- Core of a 23 x 12 mm servo body, motor below, gears above. Datum: body centre, z up from the servo's underside.
- Covers meet it at z = 7.7 and 18.5. Four 1.2 mm screws pass at (±10.2, ±4.7).
- Motor: 10 mm across, at (-6, 0), front face z = 17.3, nose 3 x 0.7; a 1 mm hole in that face, 3.2 mm from the axis towards -x, takes a peg that clocks it.
- Output bush: 4 x 2 mm, at (5.6, 0), flange seated at z = 18.1.
- First gear pin: 1 mm, at (-3.79, 1.68); gear 1 turns on it, underside z = 18.2.
- Main pin's bush: 2.7 mm, at (-0.39, -1.27), top z = 18.8, 55 N sideways; gear 2 turns just above it, wheel 7.4 mm across.
- Potentiometer: 8 mm wide, 2.6 mm high, top z = 15.4, on the output axis, with a nose 4 x 0.5 on top; 1.2 mm clamp screw at (0.4, 2.4).
- Board: 9.6 mm wide, top z = 3, edge slots at x = -1.7 and 6.
- Output's lug: reach 3.8 mm, width 1.6, from z = 18.9 up; stops 96° either side of its centre, 12° from +x, with 100 N.
- 50,000 a year.

Every shaft is located here, so one moulding should hold all the lower seats. A deck from z = 17.3 to 18.1 does that, with one room above it and one below, each drawn straight out of the mould. The deep lower one has 0.55° of draft. PA6-GF30 is stiff enough for walls of 0.85 mm.

The motor's round pocket would leave only 0.35 mm of end wall, so it breaks through as a slot about 2.6 mm wide, formed by a slide. A partition separates the motor from the potentiometer and carries the clamp screw's boss.

The output bush needs more depth than the deck has, so a boss runs down to z = 15.4, where the potentiometer rests. Four posts reach down to the board, and pegs on them enter its slots to fix height and heading during soldering. Two posts on the deck stop the lug. Lips 0.6 mm high locate both covers.

The model, in CadQuery:

```python
"""Middle case."""

import math
import cadquery as cq

LENGTH, WIDTH, CORNER_R = 23, 12, 0.8
LOWER_SEAM, UPPER_SEAM = 7.7, 18.5
DRAFT = 0.55
WALL = 0.85
INSIDE_R = 0.3
LIP, LIP_H, SIDE_LIP_L, END_LIP_L = 0.45, 0.6, 17, 6  # half-lap at both seams
MOULD_PLAY = 0.1
REGISTER_PLAY = 0.05
SEAT_PRESS = 0.02
PIN_PRESS = 0.01
PIN_PLAY = 0.03
LEAD_IN, SEAT_LEAD_IN, LIP_LEAD_IN = 0.15, 0.3, 0.2
SLOT_W = 2.6
SCREW_X, SCREW_Y = 10.2, 4.7
SCREW_CLEAR = 1.25
PILOT_D = 1
COLUMN_R = 1.35
DECK_UNDER, DECK = 17.3, 18.1
EDGE_R = 0.2
OUTPUT_X, MOTOR_X = 5.6, -6
STOP_ANGLE = 96
MESHES = [(0.15, 11, 26, 0.4), (0.15, 12, 48, 0.4), (0.15, 14, 46, 0.4), (0.2, 12, 33, 0.3), (0.25, 12, 37, 0.3)]
CENTRES = [m * (z1 + z2) / 2 for m, z1, z2, _ in MESHES]
MAIN_ANGLE = 12  # the pins stand on either side of the centre line, which makes room for large pinions
MOTOR_AT, OUTPUT_AT = (MOTOR_X, 0), (OUTPUT_X, 0)
MAIN_AT = (OUTPUT_X - CENTRES[4] * math.cos(math.radians(MAIN_ANGLE)), -CENTRES[4] * math.sin(math.radians(MAIN_ANGLE)))
SPAN = math.dist(MOTOR_AT, MAIN_AT)
FIRST_ANGLE = math.acos((CENTRES[0] ** 2 + SPAN ** 2 - CENTRES[1] ** 2) / (2 * CENTRES[0] * SPAN)) + math.asin(MAIN_AT[1] / SPAN)
FIRST_AT = (MOTOR_X + CENTRES[0] * math.cos(FIRST_ANGLE), CENTRES[0] * math.sin(FIRST_ANGLE))
AXES = [MOTOR_AT, FIRST_AT, MAIN_AT, FIRST_AT, MAIN_AT, OUTPUT_AT]
FIRST_PIN_D = 1
MAIN_PIN_Z = 17.6
PIN_LEAD_IN = 0.1
PIN_BUSH_D, PIN_BUSH_L, PIN_POCKET_D = 2.7, 1, 1.4
PAD_D = 2
PIN_BOSS_D = 4.1
WHEEL_ROOM = 0.2  # round the tips of the wheels
GEAR_Z = {1: 18.2, 2: 18.8, 3: 19.4, 4: 20.3}
LUG_W = 1.6
STOP_TOP, STOP_Y, STOP_W, STOP_BACK = 21, 3.6, 2.4, 0.4  # two posts on the deck that the lug meets
BUSH_D = 4
BUSH_FLANGE_D = 5
MOTOR_D = 10
NOSE_D = 3
PEG_R, PEG_D, PEG_L = 3.2, 1, 0.6  # clocks the motor by a hole in its face
POT_W = 8
POT_H = 2.6
POT_TOP = 15.4
POT_NOSE = 0.5
RIB_T = 0.8
POT_RIB_X = 2.6
POT_SCREW_AT = (0.4, 2.4)
POT_SCREW_L = 3
POT_BOSS_W = 2.2
POT_UNDER = POT_TOP - POT_H
PARTITION_Z = POT_UNDER + 0.05
GLUE_GAP = 0.06
BOARD_Z = 2.2
BOARD_T = 0.8
POST_X = (-1.7, 6)
POST_W = 2.2
POST_Y = 4.6
POST_PEG_D = 0.8
POST_PEG_L = 0.7
CORNERS = [(sx * SCREW_X, sy * SCREW_Y) for sx in (-1, 1) for sy in (-1, 1)]


def level(z, at=(0, 0)):
    return cq.Workplane("XY", origin=(*at, z))


def tip_d(module, teeth, shift):
    return module * (teeth + 2 + 2 * shift)


def wheel_of(mesh):
    module, _, teeth, shift = MESHES[mesh]
    return module, teeth, -shift


def turned(*points, at=(0, 0)):
    """The solid of a half section of (radius, height) points about an upright axis."""
    solid = cq.Workplane("XZ").polyline(points).close().revolve(360, (0, 0, 0), (0, 1, 0))
    return solid.translate((*at, 0))


def bore(d, mouth, end, at, lead_in=LEAD_IN):
    """A cored seat with a lead-in at its mouth."""
    way = math.copysign(lead_in, end - mouth)
    return turned((0, mouth), (d / 2 + lead_in, mouth), (d / 2, mouth + way), (d / 2, end), (0, end), at=at)


def peg(root_r, tip_r, z, length, at):
    """A tapered peg that hangs from a height."""
    return turned((0, z), (root_r, z), (tip_r, z - length), (0, z - length), at=at)


def rounded(length, width, r):
    return cq.Sketch().rect(length, width).vertices().fillet(r)


def room():
    """The room inside the walls, between the four screw columns."""
    x, y = LENGTH / 2 - WALL, WIDTH / 2 - WALL
    cx, cy = SCREW_X - COLUMN_R, SCREW_Y - COLUMN_R
    points = [
        (x, -cy), (x, cy), (cx, cy), (cx, y), (-cx, y), (-cx, cy),
        (-x, cy), (-x, -cy), (-cx, -cy), (-cx, -y), (cx, -y), (cx, -cy), (x, -cy),
    ]
    columns = cq.selectors.BoxSelector((-SCREW_X, -SCREW_Y, -1), (SCREW_X, SCREW_Y, 1))
    return (
        cq.Sketch()
        .polygon(points)
        .vertices(">X or <X or >Y or <Y")
        .fillet(INSIDE_R)
        .reset()
        .vertices(columns)
        .fillet(COLUMN_R)
        .reset()
    )


def lip(plane, length, inner, z, height, play):
    """The lips of a half-lap on two opposite walls, standing up or down from a seam, with a lead-in along their outer edges."""
    outer = inner + LIP - play
    end = z + height
    way = math.copysign(LIP_LEAD_IN, height)
    strip = (
        cq.Workplane(plane)
        .polyline([(inner, z), (outer, z), (outer, end - way), (outer - LIP_LEAD_IN, end), (inner, end)])
        .close()
        .extrude(length / 2, both=True)
    )
    return strip.union(strip.rotate((0, 0, 0), (0, 0, 1), 180))


def side_rib(x, width, inner, outer, end):
    """A drafted rib that hangs from the deck along a side wall, down to end."""
    return level(DECK_UNDER, (x, (inner + outer) / 2)).rect(width, outer - inner).extrude(end - DECK_UNDER, taper=DRAFT)


half_in = WIDTH / 2 - WALL
partition_x = MOTOR_X + MOTOR_D / 2 + GLUE_GAP

case = level(LOWER_SEAM).placeSketch(rounded(LENGTH, WIDTH, CORNER_R)).extrude(UPPER_SEAM - LOWER_SEAM, taper=DRAFT)
hollow = (
    level(LOWER_SEAM)
    .placeSketch(room())
    .extrude(DECK_UNDER - LOWER_SEAM, taper=DRAFT)
    .faces(">Z")
    .edges()
    .fillet(EDGE_R)
)
case = case.cut(hollow).cut(level(DECK).placeSketch(room()).extrude(UPPER_SEAM - DECK))

# Lips that locate both covers; the lower one runs along the sides only
case = (
    case.union(lip("YZ", SIDE_LIP_L - 2 * LIP_H, half_in, UPPER_SEAM, LIP_H, REGISTER_PLAY))
    .union(lip("XZ", END_LIP_L - 2 * LIP_H, LENGTH / 2 - WALL, UPPER_SEAM, LIP_H, REGISTER_PLAY))
    .union(lip("YZ", SIDE_LIP_L - 2 * LIP_H, half_in, LOWER_SEAM, -LIP_H, MOULD_PLAY))
)

# Partition and round pocket for the motor, which breaks through the end wall as the slot
partition = (
    level(DECK_UNDER, (partition_x + WALL / 2, 0))
    .rect(WALL + 0.1, WIDTH - WALL)
    .extrude(PARTITION_Z - DECK_UNDER, taper=DRAFT)
)
pot_boss = (
    level(DECK_UNDER, POT_SCREW_AT)
    .placeSketch(rounded(POT_BOSS_W, POT_BOSS_W, INSIDE_R))
    .extrude(PARTITION_Z - DECK_UNDER, taper=DRAFT)
)
pocket_h = LOWER_SEAM - LIP_H - DECK_UNDER
pocket = level(DECK_UNDER, MOTOR_AT).circle(MOTOR_D / 2 + GLUE_GAP).extrude(pocket_h, taper=-DRAFT)
slot = level(DECK_UNDER, (-LENGTH / 2, 0)).rect(2, SLOT_W).extrude(pocket_h, taper=-DRAFT)
case = case.union(partition).union(pot_boss).cut(pocket).cut(slot)
case = case.union(peg(PEG_D / 2 - PIN_PLAY, PEG_D / 2 - LEAD_IN, DECK_UNDER, PEG_L, (MOTOR_X - PEG_R, 0)))

# Boss and two webs that the potentiometer lies against, and two ribs that key it
case = case.union(level(DECK_UNDER, OUTPUT_AT).circle(BUSH_D / 2 + WALL + 0.1).extrude(POT_TOP - DECK_UNDER, taper=DRAFT))
web_x = partition_x + WALL / 2
for side in (-1, 1):
    web = (
        level(DECK_UNDER, ((web_x + OUTPUT_X) / 2, side * POT_SCREW_AT[1]))
        .rect(OUTPUT_X - web_x, RIB_T)
        .extrude(POT_TOP - DECK_UNDER, taper=DRAFT)
    )
    case = case.union(web)
case = case.cut(bore(PILOT_D, PARTITION_Z, POT_UNDER + POT_SCREW_L + 0.6, POT_SCREW_AT))
rib_y, in_wall = POT_W / 2 + MOULD_PLAY / 2, half_in + 0.2
key = side_rib(POT_RIB_X, RIB_T + 0.1, rib_y, in_wall, POT_UNDER).faces("<Z").edges("<Y").chamfer(SEAT_LEAD_IN)
case = case.union(key).union(key.mirror("XZ"))

# Posts down the side walls and on into the bottom cover, which set the board's height, place and heading while it is soldered
for x in POST_X:
    post = (
        side_rib(x, POST_W, rib_y, in_wall, LOWER_SEAM - LIP_H)
        .union(side_rib(x, POST_W, rib_y, half_in, BOARD_Z + BOARD_T))
        .union(peg(POST_PEG_D / 2, POST_PEG_D / 2 - LEAD_IN, BOARD_Z + BOARD_T, POST_PEG_L, (x, POST_Y)))
    )
    case = case.union(post).union(post.mirror("XZ"))

# Pads under gears 1 and 2, and the two stops
for gear, across in ((1, PAD_D), (2, PIN_BOSS_D)):
    case = case.union(level(DECK, AXES[gear]).circle(across / 2).extrude(GEAR_Z[gear] - DECK))
lug_sweeps = [
    cq.Location(cq.Vector(OUTPUT_X, 0, 0), cq.Vector(0, 0, 1), MAIN_ANGLE + side * STOP_ANGLE)
    * cq.Location(cq.Vector(WIDTH / 4, -side * LUG_W / 2, 0))
    for side in (-1, 1)
]
stops = (
    cq.Sketch()
    .push([((OUTPUT_X + STOP_BACK) / 2, side * STOP_Y) for side in (-1, 1)])
    .rect(OUTPUT_X - STOP_BACK, STOP_W)
    .reset()
    .push(lug_sweeps)
    .rect(WIDTH / 2, 2 * LUG_W, mode="s")
    .reset()
    .push([MAIN_AT])
    .circle(tip_d(*wheel_of(1)) / 2 + WHEEL_ROOM, mode="s")
    .reset()
    .push([OUTPUT_AT])
    .circle(BUSH_FLANGE_D / 2 + WHEEL_ROOM, mode="s")
    .reset()
    .vertices()
    .fillet(EDGE_R)
    .reset()
)
case = case.union(level(DECK).placeSketch(stops).extrude(STOP_TOP - DECK, taper=DRAFT))

# Seats for the motor's nose, the bushes and the first pin
case = (
    case.cut(bore(NOSE_D + PIN_PLAY, DECK_UNDER, DECK, MOTOR_AT))
    .cut(bore(BUSH_D - SEAT_PRESS, DECK, POT_TOP, OUTPUT_AT, SEAT_LEAD_IN))
    .cut(bore(BUSH_D - SEAT_PRESS, POT_TOP, POT_TOP + POT_NOSE, OUTPUT_AT))
    .cut(bore(FIRST_PIN_D - PIN_PRESS, GEAR_Z[1], DECK_UNDER, FIRST_AT, PIN_LEAD_IN))
    .cut(bore(PIN_BUSH_D - SEAT_PRESS, GEAR_Z[2], GEAR_Z[2] - PIN_BUSH_L, MAIN_AT, PIN_LEAD_IN))
    .cut(bore(PIN_POCKET_D, GEAR_Z[2], MAIN_PIN_Z, MAIN_AT))
    .cut(level(LOWER_SEAM).pushPoints(CORNERS).circle(SCREW_CLEAR / 2).extrude(UPPER_SEAM - LOWER_SEAM))
)

result = case
```
